Two of these legs hold a robot's arm above its housing, so we need 40 a year. Each joins an aluminium top plate to an aluminium foot plate. The two faces are level and 178 mm apart.

Take y = 0 as the robot's middle. The leg's centre is at y = 51 under the top plate and y = 112.3 on the foot, a lean of 19°. The top plate is 100 mm long fore and aft and ends at y = 70. The foot plate is 134 mm long and 46 mm wide, centred on the leg, with a 6 mm hole in its middle that vents the tube. Leave room for a weld all round.

The arm can put 37 N m on the pair, fore and aft, and its tip should hardly move 627 mm out. A lidar looks back from 350 mm in front, so the leg should hide as little as possible. It stands outdoors.

Stiffness fore and aft and a narrow front view both call for a flat section, set edge-on to the lidar. I use 90 × 30 mm rectangular tube with a 2.5 mm wall. Bending about its strong axis it has 528,000 mm⁴, with its corners rounded. Two legs under 37 N m turn by 37,000 × 188 / (69,000 × 2 × 528,000) = 0.000095 rad, which moves the arm's tip by about 0.06 mm. Stress is only 1.6 N/mm², so the softening that welding causes in 6061 doesn't matter.

The tube is sawn to 188.3 mm along its axis, with both ends mitred at 19° and parallel, so it stands flat on both plates. The mitred end is 31.7 mm wide. That leaves 3 mm for the weld at the edge of the top plate, 5 mm at its front and back, and 7 mm at each side on the foot.

The part in OpenSCAD (millimetres):

```openscad
// Mast leg.
// Along z about its own middle, with x fore and aft and both ends mitred by the splay. On the robot it leans by that angle, with its top toward the middle.

$fn = 96;

LID_T = 3;
ROOF_Z = 556;
LID_TOP = ROOF_Z + LID_T;
MAST_TOP = 752;
MAST_PLATE = [100, 140, 10];
MAST_LEG = [90, 30];
MAST_WALL = 2.5;
MAST_SPLAY = 19;
MAST_FOOT = [134, 46, 5];
MAST_RISE = MAST_TOP - MAST_PLATE[2] - LID_TOP - MAST_FOOT[2];
MAST_LEG_L = MAST_RISE / cos(MAST_SPLAY);

module rounded_rectangle(size, r) {
    offset(r = r)
        square([size[0] - 2 * r, size[1] - 2 * r], center = true);
}

module mast_leg() {
    // Shearing z along y mitres both ends and leaves the section as it is.
    multmatrix([
        [1, 0, 0, 0],
        [0, 1, 0, 0],
        [0, -tan(MAST_SPLAY), 1, 0],
        [0, 0, 0, 1]
    ])
        linear_extrude(height = MAST_LEG_L, center = true)
            difference() {
                rounded_rectangle(MAST_LEG, MAST_WALL + 0.5);
                rounded_rectangle([MAST_LEG[0] - 2 * MAST_WALL, MAST_LEG[1] - 2 * MAST_WALL], 0.5);
            }
}

mast_leg();
```
